- Stands inside the front wall of a dog house, beside the doorway. It holds the door jamb and the ends of the wall boards.
- Datum: the doorway's edge, the outer face of the wall boards, and the top of the floor rail on which it stands.
- Jamb: its back is 18 mm behind the datum face, over the first 18 mm out from the doorway. It is solid enough for screws there.
- Boards: 10 mm thick, ending 20 mm from the doorway, in courses up to 466 mm high. They are fixed 16 mm from their ends.
- The floor's edge is 30 mm behind the datum face; another upright begins 77 mm out from the doorway.
- Standard nails reach 25.5 mm from the boards' face and may not show inside.
- Load: 200 N, pulling the jamb outward.
- One is needed on each side of the doorway: 6,000 a year.

An outward pull should press wood on wood and not draw the nails in the post. So the post is an L in moulded cedar. Its 10 mm thin part lies behind the jamb, and its 18 mm thick part fills up to the backs of the boards. When the jamb is pulled out, the post bears on the boards. The nails are not wholly spared: the screws pull 11 mm short of the boards' ends, so the post tips on those ends, and the nails, 16 mm beyond them, hold it back. That is 200 × 11 / 16 = 138 N, or 11.5 N on each of the twelve nails if all share it.

Four countersunk holes, 84 mm apart, take 3.5 mm screws into the jamb: 50 N each if all share the pull, about 100 N if the nearest two take it.

The thick part leaves 2.5 mm over the nail points, and the post's back stays 2 mm clear of the floor. The nails fall 36 mm from the doorway; a width of 44 leaves 8 mm beyond them. The length of 466 backs every course beside the door.

The holes are symmetrical about the middle, so one piece turned end for end serves both sides.

The model, in CadQuery:

```python
"""Door post. Screwed to the back of a jamb, it holds the wall boards between itself and the jamb's flange.

x runs along the post from the middle of its length, y out from the doorway's edge, and z into the house
from the post's back, which lies 28 mm behind the outer face of the wall boards.
"""

import cadquery as cq

LEG = 64
BOARD = 10
COURSE = 74
BASE_COURSE = 42
BATTEN = 18
RAIL_H = 20
RAIL_Z = LEG + RAIL_H
SEAM = [LEG] + [LEG + BASE_COURSE + i * COURSE for i in range(9)]  # lower edges of the gable boards
FRAME_D = 30
PROUD = 12
DOOR_LINING = 18
DOOR_POST_W, DOOR_POST_SCREWS = 44, (-126, -42, 42, 126)  # behind each jamb and the boards beside it
DOOR_POST_L = SEAM[7] - RAIL_Z
DOOR_POST_LAP = BOARD + BATTEN + PROUD - FRAME_D
SCREW_PLAY = 0.5
SCREWS = {"Corner screw": (5, 35), "Wall screw": (3.5, 30), "Roof screw": (4, 45), "Door screw": (3, 16), "Flap screw": (3, 10)}


def stepped(near, far, near_thick, far_thick):
    """An L, whose thickness changes at near."""
    return [(0, 0), (0, -near_thick), (near, -near_thick), (near, -far_thick), (far, -far_thick), (far, 0)]


DOOR_POST_SECTION = stepped(DOOR_LINING, DOOR_POST_W, DOOR_POST_LAP, BATTEN)


def strip(section, length):
    """A length of planed or moulded stock along x, centred."""
    return cq.Workplane("YZ").polyline(section).close().extrude(length / 2, both=True)


def screw_holes(body, screw, places):
    """Countersunk clearance holes."""
    d = SCREWS[screw][0]
    return body.copyWorkplane(cq.Workplane("XY")).pushPoints(places).cskHole(d + SCREW_PLAY, 2 * d, 90)


part = strip(DOOR_POST_SECTION, DOOR_POST_L)
part = screw_holes(part, "Wall screw", [(x, DOOR_LINING / 2) for x in DOOR_POST_SCREWS])

result = part
```
